Datum: the motor's mounting face, z up. This is the fixed part of an outrunner motor; it holds the stator and both bearings and bolts to an arm.

- Arm: four M3 screws on a 19 mm circle, reaching 4 mm up from the face.
- Stator: 13.5 mm bore, 14 mm tall, its underside at z = 12; it is bonded on.
- Bearings: two 5 x 11 x 5 mm. The rotor's collar rests on the upper one at z = 26.5. The shaft's retaining washer sits just under the lower one, at z = 2.
- Rotor: its rim, 39 mm across, turns above z = 10.5.

Thrust is 40 N upward and comes in through the washer. Torque reaches 0.77 N m. The motor runs hot, in open air with some dust. 8,000 a year.

Upward thrust arrives at the lower bearing, so that one goes in from below against a shoulder at z = 7, and the load never relies on a press fit. The upper bearing is pressed in from above onto its own shoulder at 21.5. Their middles are 19.5 mm apart, as far as the given heights allow, which steadies the rotor.

I turn the tube from 7075 and then mill the foot. Both seats are 10.986 mm, tight enough to keep hold when the aluminium warms and grows more than the bearing. Round the upper seat the wall is only 1.2 mm, because the stator's bore limits it.

The tube is 13.46 mm across, leaving a film of adhesive, and a 15 mm neck below it makes the ledge on which the stator sits. The foot is 4.5 mm thick, enough for the screws' 4 mm of thread. Four 7 mm lobes carry metal only to the screws, and leave the underside of the rotor open to air.

The part in build123d (millimetres):

```python
"""Motor base."""

from build123d import *

M3 = 3
MOTOR_PCD = 19
STATOR_Z = 12
GLUE = 0.02
FOOT_H, LOBE_D, NECK_D, TUBE_D, TUBE_BORE = 4.5, 7, 15, 13.5, 10
BEARING_D = 11
BEARING_W = 5
LOWER_BEARING_Z, TUBE_TOP = 2, 26.5
BEARING_PRESS = 0.014
UPPER_BEARING_Z = TUBE_TOP - BEARING_W
LEAD_IN = 0.3
UP = (Align.CENTER, Align.CENTER, Align.MIN)


def section(points):
    """Half of a turned piece, from (radius, z) corners, standing on the xz plane."""
    with BuildSketch(Plane.XZ, mode=Mode.PRIVATE) as half:
        Polygon(*points, align=None)
    return half.sketch


def foot_sketch():
    with BuildSketch(mode=Mode.PRIVATE) as foot:
        Circle(NECK_D / 2 + 0.5)
        for angle in (45, -45):
            SlotCenterToCenter(MOTOR_PCD, LOBE_D, rotation=angle)
        fillet([v for v in foot.vertices() if abs(Vector(v).length - NECK_D / 2 - 0.5) < 0.01], 1.6)
    return foot.sketch


def base_profiles():
    """(radius, z) corners of the base: the tube from its top down, the upper seat, the lower seat."""
    neck, tube, seat, bore, c = NECK_D / 2, TUBE_D / 2 - GLUE, (BEARING_D - BEARING_PRESS) / 2, TUBE_BORE / 2, LEAD_IN
    shoulder = LOWER_BEARING_Z + BEARING_W
    return ([(tube - c, TUBE_TOP), (tube, TUBE_TOP - c), (tube, STATOR_Z), (neck, STATOR_Z), (neck, FOOT_H)],
            [(seat + c, TUBE_TOP), (seat, TUBE_TOP - c), (seat, UPPER_BEARING_Z), (bore, UPPER_BEARING_Z)],
            [(seat + c, 0), (seat, c), (seat, shoulder), (bore, shoulder)])


tube, upper, lower = base_profiles()
with BuildPart() as base:
    extrude(foot_sketch(), FOOT_H)
    revolve(section([(0, TUBE_TOP), *tube, (0, FOOT_H)]))
    revolve(section([(0, TUBE_TOP), *upper, *reversed(lower), (0, 0)]), mode=Mode.SUBTRACT)
    with PolarLocations(MOTOR_PCD / 2, 4, 45):
        Cylinder(M3 / 2, FOOT_H, align=UP, mode=Mode.SUBTRACT)

result = base.part
```
